In each of a floor robot's two mop drives, a wheel takes the motion from a brass worm and passes it to a spur gear. It runs on a fixed 3 mm steel pin between thrust faces at z = 31.9 and 42.1 mm. The worm has one right-hand start, module 0.8 and a pitch diameter of 8 mm; its axis crosses 13.6 mm from the pin at z = 39.9 and turns at 10,000 rpm. The spur gear has 36 teeth of module 0.8, lies from z = 31.8 to 36.4, and stands 21.6 mm from the pin. The mop must turn at about 200 rpm with 0.15 N m, and 0.5 N m at a jam. A million wheels are needed each year.

The centre distances fix the teeth: 24 for the worm, 18 for the spur gear. Together they reduce 24 × 36/18 = 48:1, which gives 208 rpm. Acetal slides well on both brass and steel, so one moulding serves as both gears and as its own bearing, with a 3.1 mm bore.

True worm-wheel teeth are twisted and would have to be unscrewed from the mould. The worm's lead angle is only 5.7°, so I lean each flank by that angle over half of the 4 mm face and leave it straight over the other half. The teeth are thickest at mid-face, where the mould parts. They are not hollowed to fit round the worm, so it bears on them at a point near mid-face, which load and wear spread into a small patch.

At a jam the pinion passes 0.25 N m, or 0.25/0.0072 = 35 N at its teeth. Over the 4.4 mm that mesh, that is 35/(4.4 × 0.8 × 0.31) = 32 MPa, acceptable for short times. A ring-shaped core, 7 mm deep, leaves walls of about 1.4 mm round the bore and under the pinion's teeth.

The part in build123d (millimetres):

```python
"""Worm wheel. . Each flank leans by the worm's lead angle over half of the face, and runs straight over the other half:
the worm bears on it near mid-face, and it still leaves a two-part tool."""

import functools
import math
from build123d import *

def polar(radius, angle, about=(0, 0)):
    return about[0] + radius * math.cos(math.radians(angle)), about[1] + radius * math.sin(math.radians(angle))


DRAFT = 0.6
MOP_MODULE = 0.8
WORM_D = 8
WORM_WHEEL = 24
MOP_PINION = 18
WORM_WHEEL_Z = 32
MOP_SPLIT = 39.9


def disc(radius, *places):
    with BuildSketch() as sketch:
        with Locations(*(places or [(0, 0)])):
            Circle(radius)
    return sketch.sketch


@functools.cache
def gear(module, teeth, thinned=0.04, tip=1.0, root=1.25):
    """Involute teeth of 20 degrees, the first on +x."""
    pitch = module * teeth / 2
    base, outside, inside = pitch * math.cos(math.radians(20)), pitch + tip * module, pitch - root * module
    involute = lambda r: math.tan(math.acos(base / r)) - math.acos(base / r)
    half = lambda r: math.degrees((math.pi * module / 2 - thinned) / (2 * pitch) + involute(pitch) - involute(max(r, base)))
    foot = base if base > inside + 0.05 else inside
    edges = []
    for k in range(teeth):
        at = lambda r, side, k=k: polar(r, 360 * k / teeth + side * half(r))
        for side in (-1, 1):
            edges.append(Edge.make_three_point_arc(at(foot, side), at((foot + outside) / 2, side), at(outside, side)))
            if foot > inside:
                edges.append(Edge.make_line(at(inside, side), at(foot, side)))
        edges += [Edge.make_line(at(outside, -1), at(outside, 1)), Edge.make_line(at(inside, 1), at(inside, -1, k + 1))]
    return Sketch([Face(Wire(edges))])


def prisms(sketch, start, end, angle=None, plane=Plane.XY):
    angle = (DRAFT if abs(end - start) > 3 else 0) if angle is None else angle
    way = plane.z_dir * math.copysign(1, end - start)
    solids = []
    for face in sketch.faces():
        solid = Solid.extrude(plane.offset(start) * Face(face.wrapped), way * abs(end - start))
        if angle:
            sides = [f for f in solid.faces() if abs(f.normal_at().dot(way)) < 1e-6]
            solid = solid.draft(sides, Plane(plane.offset(start).origin, z_dir=way), angle)
        solids.append(solid)
    return solids


def pad(sketch, start, end, angle=None, plane=Plane.XY):
    add(prisms(sketch, start, end, angle, plane))


def pocket(sketch, start, end, angle=None, plane=Plane.XY):
    add(prisms(sketch, start, end, angle, plane), mode=Mode.SUBTRACT)


def holes(diameter, places, start, end, plane=Plane.XY):
    pocket(disc(diameter / 2, *places), start, end, 0, plane)


def lifted(height, about=(0, 0), turn=0):
    return Pos(*about, height) * Rot(0, 0, turn)


face, pitch = 4, MOP_MODULE * WORM_WHEEL / 2
twist = math.degrees(face / 2 * (MOP_MODULE / WORM_D) / pitch)
teeth = gear(MOP_MODULE, WORM_WHEEL)
with BuildPart() as wheel:
    for side in (1, -1):
        add(Solid.make_loft([Pos(0, 0, MOP_SPLIT) * teeth.face().outer_wire(),
                             (lifted(MOP_SPLIT + side * face / 2, turn=side * twist / 2) * gear(MOP_MODULE, WORM_WHEEL, 0.04 + math.radians(twist) * pitch)).face().outer_wire()], ruled=True))
    pad(gear(MOP_MODULE, MOP_PINION), WORM_WHEEL_Z, MOP_SPLIT - face / 2, 0)
    pocket(disc(4.8) - disc(3), MOP_SPLIT + face / 2, MOP_SPLIT - 5)
    holes(3.1, [(0, 0)], 31, 43)

result = wheel.part
```
